The rear pivot of a robot's lifting cylinder has a bearing in an open bore. Something must keep the bearing in and dirt off it.

- Eye: flat face 160 across, bore 90. Toward the cylinder's barrel the face ends at a straight edge, 60 from the bore's centre. All depths are from this face.
- Bearing: it has its own seals; its outer ring, 90 outside and 70 inside, lies 36 mm deep. Only this ring may be touched.
- Pivot pin: its head, 58 across, comes up to 18 mm below the face and swings against the eye.
- Four M6 threads, 14 deep, on a 106 mm circle.
- The cylinder pulls square to the pin, so only small sideways forces arrive.
- Water jets and dust. It comes off to reach the pin.
- 300 a year.

The forces are small, so this can be light and free of rust: 6061-T6, turned from bar.

One piece does both jobs. A sleeve reaches 35.7 mm into the bore and keeps the bearing's outer ring in, from 0.3 mm away. It is 89.8 outside, an easy fit in the 90 mm bore, and 80 inside, so it stays off the rest of the bearing. The flange, 119 across and 6 thick, closes the bore and takes the four M6 screws.

Inside, the floor stands 4 mm below the eye's face. That leaves 14 mm to the pin's swinging head. The middle is raised to 10 mm outside. A chamfer on the sleeve's end helps it into the bore. The flange seats metal on metal, so a little water can creep in; the bearing's own seals have to stop it. A sleeve exactly as long as the ring lies deep, if turned a little long, would hold the flange off the eye and let the jets in. So its length is 35.7 mm, give or take 0.1: the flange seats even if the ring lies only 35.8 mm deep, and a ring 36.2 mm deep can shift by 0.6 mm at most.

The model, in CadQuery:

```python
"""Eye cap."""

import cadquery as cq

TAIL_BEARING = (90, 28)
REAR_EYE_W = 100
CAP_PCD = 106

CLEAR = {3: 3.4, 4: 4.5, 5: 5.5, 6: 6.6, 8: 9, 10: 11, 12: 13.5, 16: 17.5}

# The sleeve ends 0.3 short of the bearing's ring, so that the flange seats first; its length is held to 0.1 either way
EYE_CAP_DEPTH, EYE_CAP_R = (REAR_EYE_W - TAIL_BEARING[1]) / 2 - 0.3, TAIL_BEARING[0] / 2 - 0.1
EYE_CAP_PROFILE = [(0, -4), (40, -4), (40, -EYE_CAP_DEPTH), (EYE_CAP_R - 0.9, -EYE_CAP_DEPTH), (EYE_CAP_R, 1 - EYE_CAP_DEPTH), (EYE_CAP_R, 0), (59.5, 0), (59.5, 5), (58.5, 6), (30, 6), (26, 10), (0, 10)]

result = (
    cq.Workplane("XZ")
    .polyline(EYE_CAP_PROFILE)
    .close()
    .revolve(360, (0, 0), (0, 1))
    .faces(">Z")
    .workplane()
    .polarArray(CAP_PCD / 2, 45, 360, 4)
    .hole(CLEAR[6])
)
```
